The ring at the heart of a motor wheel holds the magnets inside and the tyre outside, and closes the magnets' flux. 10,000 a year.

All sizes in mm; z from the wheel's middle.
- Magnets: twenty arcs, outer radius 42.96, z -19 to 19, slid in from the +z end and bonded. They need a positive stop. Each sends 0.18 mWb both ways round the ring.
- Stator: 80 across, passes through.
- Covers: joint faces at z ±25.5, spigots 85.92 across reaching in to z ±21.5, the last 0.5 chamfered at 45°, flanges 104 across and 3.5 thick. Six M4 x 10 screws a side on a 94 circle, the first at 0°.
- Tyre: rubber, moulded on over the full 51 width; it must not creep sideways.

The wheel carries 1,470 N and passes 10 N m to the tyre. Dust and damp reach the outside.

Flux decides the material: it has to be magnetic steel, and plain S235 tube, turned, is enough. The outside is primed for the rubber's bond.

The bore is 86 mm, which centres magnets and spigots on one surface. A ledge 1 mm high at z -19 stops the magnets. It slopes back to the bore before the spigot's full diameter begins, and at 84 mm across it clears the stator.

The outside is 102 mm, so the M4 holes on the 94 circle keep 2 mm of steel on both sides. They are tapped 8 mm deep for screws that enter 6.5 mm.

Between the two rows of holes the ring is waisted to 93 mm, 16 mm wide at the floor and 31 at the top. Rubber fills the waist and can't move sideways. The 3.5 mm wall left there still carries the flux: 0.18 mWb over 38 x 3.5 mm is about 1.4 T.

CAD program (CadQuery, mm):

```python
"""Rotor ring."""

import cadquery as cq

TYRE_W = 51
RING_D = 102
RING_BORE = 86  # H7, for magnets and cover spigots
WAIST_D, WAIST_W, WAIST_TOP_W = 93, 16, 31  # keys the tyre
STOP_D, STOP_W, STOP_RAMP = 84, 0.5, 2.2  # the magnets stand on it
LEAD_IN = 0.5
SCREWS = 6
SCREW_PCD = 94
SCREW_D = 4
SCREW_TAP_DEPTH = 8
SCREW_DRILL_DEPTH = 10.5
SHEET, SHEETS = 0.5, 76  # the stator's steel sheets, varnish included; the magnets are as long as their stack
STACK_Z = SHEET * SHEETS / 2


def ring_outside():
    """The ring's outside, from one end to the other: the tyre is moulded onto it."""
    half = [(WAIST_D / 2, WAIST_W / 2), (RING_D / 2, WAIST_TOP_W / 2), (RING_D / 2, TYRE_W / 2)]
    return [(r, -z) for r, z in reversed(half)] + half


def ring_inside():
    bore, end = RING_BORE / 2, TYRE_W / 2
    stop = [(bore, -STACK_Z), (STOP_D / 2, -STACK_Z), (STOP_D / 2, -STACK_Z - STOP_W), (bore, -STACK_Z - STOP_W - STOP_RAMP)]
    return [(bore + LEAD_IN, end), (bore, end - LEAD_IN), *stop, (bore, LEAD_IN - end), (bore + LEAD_IN, -end)]


ring = cq.Workplane("XZ").polyline(ring_outside() + ring_inside()).close().revolve(360, (0, 0, 0), (0, 1, 0))
for face in (">Z", "<Z"):
    ring = (
        ring.faces(face)
        .workplane(origin=(0, 0, 0))
        .polarArray(SCREW_PCD / 2, 0, 360, SCREWS)
        .cboreHole(3.3, SCREW_D, SCREW_TAP_DEPTH, SCREW_DRILL_DEPTH)
    )

result = ring
```
